- Position: on top of a printer's top beam, one under each of two filament spools. Datum: the beam's top face, at mid-depth, under the spool's middle.
- Beam: 40 deep, with a slot along its length for M5 nuts.
- Spool: 200 diameter, 64 wide, 1.22 kg full. It must turn freely and lift out by hand.
- Rollers: four, 19 diameter with a 24 flange, 15 long, bore 8, each on an M8 screw.
- A cable of 6.5 crosses the beam under the spool. Its clamp, 10 high, takes two M3 screws at ±15, 40 behind the datum.
- The print head rises 63 in front of the datum, to 6 above the beam. The cable plug on top of it, from 83.5 in front, rises to 51.5 above the beam.
- A cord of 5 hangs from the front of the cheek that is nearer the printer's middle. It holds up the hook that carries the head's cable.
- Indoors. 1,600 a year.

The spool rests on its rims, so it lifts straight out with no spindle. A U of 2 mm mild steel, cut and folded twice, carries the rollers on its two cheeks.

The cheeks are 82 apart outside. With the 15 mm rollers inside them, the flanges stand 70 apart, 3 clear of the spool on each side. Roller holes are 90 apart and 37 up. The spool then sits in a valley of 24.3° each side, and a level pull of 12 × tan 24.3° = 5.4 N is needed to lift it out. Its rim stays 34.8 above the floor, so the cable clamp fits beneath. In front, the head's plug stays at least 19 clear of the rim.

The floor is 116 long, which ends 5 behind the rising head. Two M5 holes at ±22 meet the beam's slot, and two clinch nuts hold the clamp. The cheeks' corners are rounded with 8, since hands reach between them. It is tumbled and powder coated.

On plain cheeks the hook's cord would have nothing to hang from, so each cheek has a hole of 6, 48 in front of the datum and 13 up. A knot inside the cheek holds the cord, which hangs 12.5 behind the rising head. With a hole in both cheeks, one part serves both spools.

The model, in CadQuery:

```python
"""Spool holder."""

import cadquery as cq

CLEAR = {2: 2.6, 2.5: 2.9, 3: 3.4, 4: 4.5, 5: 5.5, 8: 8.5}  # clearance holes
BRACKET = 2
CLINCH = {3: (4.2, 6.3, 1.5), 4: (5.4, 7.9, 2)}  # self-clinching nuts: hole, body, height
HOLDER_W, HOLDER_L, HOLDER_H, ROLLER_Y, ROLLER_Z, HOLDER_SCREW = 82, 116, 50, 45, 37, 22
SADDLE_Y, SADDLE_SCREW = 40, 15
TETHER_AT, TETHER_HOLE = (-48, 13), 6  # the hook's cord, knotted inside the cheek

l = HOLDER_L / 2

# sheet bent into a channel, with an inner bend radius of one thickness
inside = (
    cq.Workplane("XY", origin=(0, 0, BRACKET))
    .box(HOLDER_W - 2 * BRACKET, HOLDER_L, HOLDER_H, centered=(True, True, False))
    .edges("|Y and <Z")
    .fillet(BRACKET)
)
holder = (
    cq.Workplane("XY")
    .box(HOLDER_W, HOLDER_L, HOLDER_H, centered=(True, True, False))
    .edges("|Y and <Z")
    .fillet(2 * BRACKET)
    .cut(inside)
)

cheek = (
    cq.Workplane("YZ")
    .polyline([(-l, 0), (l, 0), (l, HOLDER_H), (32, HOLDER_H), (16, 20), (-16, 20), (-32, HOLDER_H), (-l, HOLDER_H)])
    .close()
    .extrude(HOLDER_W, both=True)
    .edges("|X")
    .edges("not <Z")
    .fillet(8)
)
rollers = (
    cq.Workplane("YZ")
    .pushPoints([(-ROLLER_Y, ROLLER_Z), (ROLLER_Y, ROLLER_Z)])
    .circle(CLEAR[8] / 2)
    .extrude(HOLDER_W, both=True)
)
# in both cheeks, so that one part serves either spool
tether = cq.Workplane("YZ").pushPoints([TETHER_AT]).circle(TETHER_HOLE / 2).extrude(HOLDER_W, both=True)

screws = (
    cq.Workplane("XY")
    .pushPoints([(-HOLDER_SCREW, 0), (HOLDER_SCREW, 0)])
    .circle(CLEAR[5] / 2)
    .extrude(BRACKET)
)
saddle = (
    cq.Workplane("XY")
    .pushPoints([(-SADDLE_SCREW, SADDLE_Y), (SADDLE_SCREW, SADDLE_Y)])
    .circle(CLINCH[3][0] / 2)
    .extrude(BRACKET)
)

result = holder.intersect(cheek).cut(rollers).cut(tether).cut(screws).cut(saddle)
```
